- Anchors the lower ends of two tension springs that lift a robot's steering handle.
- Datum: midway between two upright cheeks, on the bar's axis.
- Cheeks: 6 mm mild steel, inner faces at ±30.2 mm. They belong to a fork that is welded and then painted.
- Spring hooks: 2.3 mm wire, at ±23 mm. They must not wander sideways, since a cheek stands close on the outside and the handle on the inside. The springs' coils are 14 mm across and start beside the bar; they lead upward with the handle up, and forward with it down.
- Pull per spring: 8 N with the handle up, 214 N with it down, repeated at every pallet.
- The handle's 30 mm wide tube stands with its rear face 8 mm ahead of the axis and swings away from it.
- One per robot, 300 in a year.

Two hooks pull close to the ends of a short span, so a plain round bar is enough, provided that the hooks stay in place. It is welded between the cheeks, hence S235, turned to length so that it also spaces them at 60.4 mm. The weld goes on the bar's rear and underside only, since a bead on top or in front would foul the springs' coils.

At 10 mm diameter it leaves 3 mm to the handle's tube. Each hook lies in a groove 3 mm wide and 7 mm in diameter, which gives the 2.3 mm wire room to swivel as the handle swings. But that room is 0.35 mm each way, and with grooves at ±23 mm the coils stand only 0.2 mm from the cheeks and can rub there. So the grooves are at ±22.6 mm, which leaves the coils 0.6 mm to cheek and handle alike, and still 0.25 mm with a hook against the side of its groove. The springs' upper hooks hang on plain screw shoulders and can stay at ±23 mm; 0.4 mm further in, the coils would catch on the boss that holds the screws. Over a spring more than 100 mm long, that slant does no harm.

The groove is the weak section. Each spring pulls 7.6 mm from its cheek: 214 × 7.6 = 1,626 N·mm, which is 48 MPa on a 7 mm core. That is low enough for repeated loading in mild steel. The ends have small chamfers, and the bar is painted with the fork.

The part in CadQuery (millimetres):

```python
"""Spring bar. About its middle, with a groove for each spring's hook."""

import cadquery as cq

CHEEK_IN = 30.2
HOOK_X = 22.6  # midway between cheek and handle, so that the springs' coils clear both
BAR_D = 10
BAR_GROOVE = 7

r, neck = BAR_D / 2, BAR_GROOVE / 2
half = [(r, HOOK_X - 1.5), (neck, HOOK_X - 1.5), (neck, HOOK_X + 1.5), (r, HOOK_X + 1.5), (r, CHEEK_IN - 0.6), (r - 0.6, CHEEK_IN), (0, CHEEK_IN)]

result = (
    cq.Workplane("XZ")
    .polyline([(a, -b) for a, b in half[::-1]] + half)
    .close()
    .revolve(360, (0, 0, 0), (0, 1, 0))
)
```
